Over the thirty tubes of a centrifuge rotor goes a removable cover, 2,000 a year, which a central knob pulls down onto an O-ring. With the sealing plane as datum, the O-ring touches from below at about 75 mm radius, on a rotor rim of 80 mm radius that lies 0.4 mm lower; the knob's 30 mm spigot turns in the cover, between a 36 mm washer whose underside is 2 mm below the plane and a 35.6 mm circlip whose top is 3.7 mm below it. The ring pushes up with an estimated 180 N in all, the cover spins at 14,000 rpm (1,466 rad/s), where any offset unbalances the rotor, and it is autoclaved at 121 °C.

A light, round cover suits pressed sheet: 1.5 mm of 5052-H32, which forms without cracking, then anodised. At its 79 mm edge a free hoop would carry 2,680 x (1,466 x 0.079)² = 36 MPa, well under the yield.

Held at the knob, a flat disc would dish by about 0.45 x 180 x 74² / (70,000 x 1.5³) = 2 mm, and the O-ring would lose its squeeze. I therefore press a round ridge into it, whose underside rises about 6.5 mm above the sealing plane.

The rim is flat from about 71 mm outward, which covers the O-ring. The middle is flat too, and sunk 3.5 mm, so that the sheet lies between washer and circlip with 0.2 mm to spare.

The 30.1 mm hole is bored true to the rim after pressing. The cover weighs about 0.08 kg, so each 0.1 mm off centre would pull with 0.08 x 0.0001 x 1,466² = 17 N.

CAD program (OpenSCAD, mm):

```openscad
// Rotor lid.

$fn = 180;

COVER_T = 1.5;
KNOB_SPIGOT = 30;

COVER_R = 79;
COVER_SINK = -3.5;
COVER_HOLE = KNOB_SPIGOT + 0.1;
COVER_LINE = [[0, COVER_SINK], [27, COVER_SINK, 12], [52, 9, 20], [69, 0, 6], [COVER_R + 12, 0]];

function xy(c) = [c[0], c[1]];
function unit(v) = v / norm(v);

// The arc of radius r that rounds corner b between a and c.
function corner_arc(a, b, c, r) =
    let (
        u = unit(a - b),
        v = unit(c - b),
        half = acos(u * v) / 2,
        centre = b + unit(u + v) * r / sin(half),
        start = b + u * r / tan(half) - centre,
        from = atan2(start[1], start[0]),
        turn = sign(u[1] * v[0] - u[0] * v[1]) * (180 - 2 * half),
        steps = ceil($fn * abs(turn) / 360)
    )
    [for (i = [0:steps]) centre + r * [cos(from + turn * i / steps), sin(from + turn * i / steps)]];

// A face through corners [u, v] or [u, v, radius].
module outline(corners) {
    n = len(corners);
    polygon([
        for (i = [0:n - 1])
            let (c = corners[i])
            each len(c) == 3
                ? corner_arc(xy(corners[(i + n - 1) % n]), xy(c), xy(corners[(i + 1) % n]), c[2])
                : [c]
    ]);
}

// Half section of the room below the rotor lid's underside (0) or top (COVER_T).
module cover_side(lift) {
    offset(delta = lift)
        outline(concat(COVER_LINE, [[COVER_R + 12, -20], [0, -20]]));
}

rotate_extrude()
    difference() {
        intersection() {
            translate([COVER_HOLE / 2, -15])
                square([COVER_R - COVER_HOLE / 2, 30]);
            cover_side(COVER_T);
        }
        cover_side(0);
    }
```
